This part closes the drive end of a servo motor and bolts it to a machine, which has a 95 mm bore for a pilot 5 mm high, and four M8 threads on a 130 mm circle, at 45° to the motor's sides. Measured rearward from the mounting face, it holds a 22 x 38 x 6 shaft seal from −3 to 3 mm and a 52 x 15 mm ball bearing from 6 mm, with a 0.15 mm shim before it and a 2 mm DIN 472 circlip behind; at 12 mm it meets a housing 111 mm square, notched at its corners to 37 mm from both centre lines to make room for the M8 heads, with a 101 mm bore and M5 threads at (29, 48.3) from the axis and each quarter turn, and the windings begin at 28 mm. The shaft has a shoulder at −5 mm, and a DIN 471 circlip 25 x 1.2 that goes in from the front, through the flange, to lie against the bearing's inner ring. The bearing brings 805 N sideways, coolant sprays the outside, and 3,000 are needed a year.

Bearing, pilot and housing spigot must share one axis, while most other surfaces can stay rough. A380 die casting suits 3,000 a year: 0.5 mm is left on the two flange faces, and the seats are turned.

- The plate is 112 mm square and 12 mm thick, enough to surround the M8 holes. Pockets from behind reduce it to a web of about 4 mm, which keeps the casting's walls even.
- The bearing hub runs back to 27.5 mm, which leaves room behind the bearing for the 55 mm circlip groove. Eight small pockets core out the thick nose under the bearing's floor.
- The spigot is 0.04 mm under the 101 mm bore. Its groove squeezes a 1.5 mm O-ring to 1.2 mm against coolant.
- M5 heads lie in counterbores 6 mm deep, so they stay below the mounting face.

The part in CadQuery (millimetres):

```python
"""Front flange."""

import math
import cadquery as cq

CLEAR = {3: 3.4, 4: 4.5, 5: 5.5}
LEAD_IN = 0.5
STOCK = 0.5  # on the faces of a casting that are machined
DRAFT = 1.5
FRAME, FRAME_R, FLANGE_T = 112, 7, 12
PILOT_D, PILOT_H, MOUNT_PCD, MOUNT_D = 95, 5, 130, 9  # servo flange, 110 frame
RECESS_R, NOSE_H, FACE_CHAMFER = (29, 42), 3.5, 1.2  # the nose stands 1.5 behind the shaft's shoulder
TIE_AT = (29, 48.3)
TIE_SINK_D = 10.5
TIE_SINK = 6
SPIGOT_D, SPIGOT_H, SPIGOT_PLAY, POCKET_R = 101, 5, 0.04, 47
GROOVE_W = 2
GROOVE_DEEP = 1.2
GROOVE_AT = 1.5
SEAL = (22, 38, 6)  # DIN 3760, form AS
SEAL_FLOOR, THROAT_D, RELIEF_D = 3, 35, 44
FRONT_BEARING, FRONT_BEARING_Z = (25, 33.6, 52, 15), 6  # 6205: bore, inner ring, outside, width
BORE_CLIP = (55, 2.15, 2)
BEARING_SHIM = (42, FRONT_BEARING[2] - 0.1, BORE_CLIP[1] - BORE_CLIP[2])  # DIN 988, chosen to take up the circlip's play in its groove
FRONT_SEAT_Z = FRONT_BEARING_Z - BEARING_SHIM[2]
HUB_R, HUB_END, WEB_T = 31, 27.5, 4
HUB_POCKETS, HUB_POCKET = 8, (22.8, 26, 2.6, 5.5)  # radius, arc in degrees, width, depth


def turned(point, angle):
    c, s = math.cos(math.radians(angle)), math.sin(math.radians(angle))
    return (point[0] * c - point[1] * s, point[0] * s + point[1] * c, *point[2:])


def corners(points):
    """Each corner (x, y, radius) of a closed outline, as the start, middle and end of its arc, or as one point."""
    out = []
    for before, here, after in zip(points[-1:] + points[:-1], points, points[1:] + points[:1]):
        p, radius = cq.Vector(*here[:2]), here[2] if len(here) > 2 else 0
        if not radius:
            out.append([p])
            continue
        a, b = (cq.Vector(*before[:2]) - p).normalized(), (cq.Vector(*after[:2]) - p).normalized()
        half = a.getAngle(b) / 2
        reach = radius / math.tan(half)
        out.append([p + a * reach, p + (a + b).normalized() * (radius * (1 / math.sin(half) - 1)), p + b * reach])
    return out


def outline(points, plane="XY", offset=0):
    """The wire of a closed outline with rounded corners."""
    arcs = corners(points)
    here = arcs[0][-1]
    wire = cq.Workplane(plane).workplane(offset=offset).moveTo(here.x, here.y)
    for arc in arcs[1:] + arcs[:1]:
        if (arc[0] - here).Length > 1e-6:
            wire = wire.lineTo(arc[0].x, arc[0].y)
        if len(arc) == 3:
            wire = wire.threePointArc((arc[1].x, arc[1].y), (arc[2].x, arc[2].y))
        here = arc[-1]
    return wire.close()


def round_piece(points):
    """A round piece from half of its section, from (r, z) points."""
    return outline(points, "XZ").revolve(360, (0, 0, 0), (0, 1, 0))


def spigot(d, face):
    """The turned line of a spigot with its O-ring groove, from the root to the lead-in."""
    r, floor = (d - SPIGOT_PLAY) / 2, d / 2 - GROOVE_DEEP
    groove = [(r, GROOVE_AT), (floor, GROOVE_AT), (floor, GROOVE_AT + GROOVE_W), (r, GROOVE_AT + GROOVE_W)]
    return [(x, face + z) for x, z in ((r, 0), *groove, (r, SPIGOT_H - LEAD_IN), (r - LEAD_IN, SPIGOT_H))]


def within(line):
    """All that lies between a turned line and the axis."""
    return round_piece([(0, line[0][1]), *line, (0, line[-1][1])])


def around(line):
    """All that lies outside a turned line."""
    return round_piece([(FRAME, line[0][1]), *line, (FRAME, line[-1][1])])


TIES = [turned(TIE_AT, 90 * k) for k in range(4)]
MOUNTS = [turned((MOUNT_PCD / 2, 0), 45 + 90 * k) for k in range(4)]


def flange_pocket():
    """The cored room behind the front flange, between hub and spigot."""
    return [(POCKET_R, FLANGE_T + SPIGOT_H), (POCKET_R - 0.7, WEB_T, 1.5), (HUB_R + 0.5, WEB_T, 1.5), (HUB_R - 0.4, HUB_END)]


TIE_POCKET = [(53.6, -2, 1), (47, -22, 1.2), (53.6, -22, 1.2)]
FLANGE_POCKETS = [TIE_POCKET, [(53.6, 2, 1), (53.6, 38.8, 1.5), (35.6, 38.8, 1.2), (47.6, 22, 8)], [(33.6, 53.4, 1.2), (36.3, 39, 1), (40.5, 53.4, 1.2)]]


def flange_corner_cores():
    cores = cq.Workplane("XY")
    for pocket in FLANGE_POCKETS:
        core = outline(pocket, offset=FLANGE_T + STOCK).extrude(WEB_T - FLANGE_T, taper=3.5)
        for k in range(4):
            cores = cores.add(core.rotate((0, 0, 0), (0, 0, 1), 90 * k))
    return cores


def flange_hub_cores():
    """The pockets that core the nose out from behind, between the ribs that the bearing sits on."""
    r, arc, wide, deep = HUB_POCKET
    inner, outer = (r - wide / 2, 0), (r + wide / 2, 0)
    core = (
        cq.Workplane("XY", origin=(0, 0, FRONT_BEARING_Z + STOCK))
        .moveTo(*outer)
        .threePointArc(turned(outer, arc / 2), turned(outer, arc))
        .threePointArc(turned((r, wide / 2), arc), turned(inner, arc))
        .threePointArc(turned(inner, arc / 2), inner)
        .threePointArc((r, -wide / 2), outer)
        .close()
        .extrude(-deep - STOCK, taper=3.5)
    )
    cores = cq.Workplane("XY")
    for k in range(HUB_POCKETS):
        cores = cores.add(core.rotate((0, 0, 0), (0, 0, 1), 360 / HUB_POCKETS * k))
    return cores


def flange_casting():
    seat, seal = FRONT_BEARING[2] / 2, SEAL[1] / 2
    plate = (
        outline([turned((FRAME / 2, FRAME / 2, FRAME_R), 90 * k) for k in range(4)], offset=FLANGE_T + STOCK)
        .extrude(-FLANGE_T - 2 * STOCK, taper=DRAFT)
        .faces("<Z").edges().chamfer(FACE_CHAMFER)
        .cut(cq.Workplane("XY", origin=(0, 0, -PILOT_H)).circle(POCKET_R + 0.5).extrude(HUB_END + PILOT_H))
    )
    middle = round_piece([
        (seal - 0.3, -NOSE_H), (RECESS_R[0], -NOSE_H, 1), (RECESS_R[0] + 0.5, 0, 1), (RECESS_R[1] - 1.3, 0, 1.5), (RECESS_R[1], -PILOT_H, 1),
        (PILOT_D / 2 + 0.3, -PILOT_H), (PILOT_D / 2 + 0.6, -STOCK, 0.8), (SPIGOT_D / 2 + 0.7, -STOCK), (SPIGOT_D / 2 + 0.7, FLANGE_T + STOCK),
        (SPIGOT_D / 2 + 0.3, FLANGE_T + SPIGOT_H), *flange_pocket(), (seat - 0.25, HUB_END), (seat - 1, FRONT_BEARING_Z + 0.3, 0.8),
        (THROAT_D / 2 - 0.3, FRONT_BEARING_Z + 0.3), (THROAT_D / 2 - 0.7, SEAL_FLOOR - STOCK), (seal - 0.75, SEAL_FLOOR - STOCK, 0.8),
    ])
    return plate.union(middle).cut(flange_corner_cores()).cut(flange_hub_cores())


def flange_lines():
    """Pilot, seal seat and bearing seat, each from its mouth."""
    pilot, seal, seat, floor = PILOT_D / 2, SEAL[1] / 2, FRONT_BEARING[2] / 2, FRONT_SEAT_Z
    return ([(pilot - LEAD_IN, -PILOT_H), (pilot, LEAD_IN - PILOT_H), (pilot, 0)],
            [(seal + LEAD_IN, -NOSE_H), (seal, LEAD_IN - NOSE_H), (seal, SEAL_FLOOR), (THROAT_D / 2, SEAL_FLOOR)],
            [(seat + LEAD_IN, HUB_END), (seat, HUB_END - LEAD_IN), (seat, floor), (RELIEF_D / 2, floor), (RELIEF_D / 2, floor - 0.5), (THROAT_D / 2, floor - 0.5)])


(pilot, seal_seat, bearing_seat), clip = flange_lines(), FRONT_SEAT_Z + FRONT_BEARING[3]
flange = (
    flange_casting()
    .cut(around(pilot))
    .cut(around(spigot(SPIGOT_D, FLANGE_T)))
    .cut(within(seal_seat + bearing_seat[::-1]))
    .cut(cq.Workplane("XY", origin=(0, 0, clip)).circle(BORE_CLIP[0] / 2).extrude(BORE_CLIP[1]))
    .cut(cq.Workplane("XY").pushPoints(MOUNTS).circle(MOUNT_D / 2).extrude(FLANGE_T + STOCK))
    .cut(cq.Workplane("XY").pushPoints(TIES).circle(CLEAR[5] / 2).extrude(FLANGE_T + STOCK))
    .cut(cq.Workplane("XY").pushPoints(TIES).circle(TIE_SINK_D / 2).extrude(TIE_SINK))
)

result = flange
```
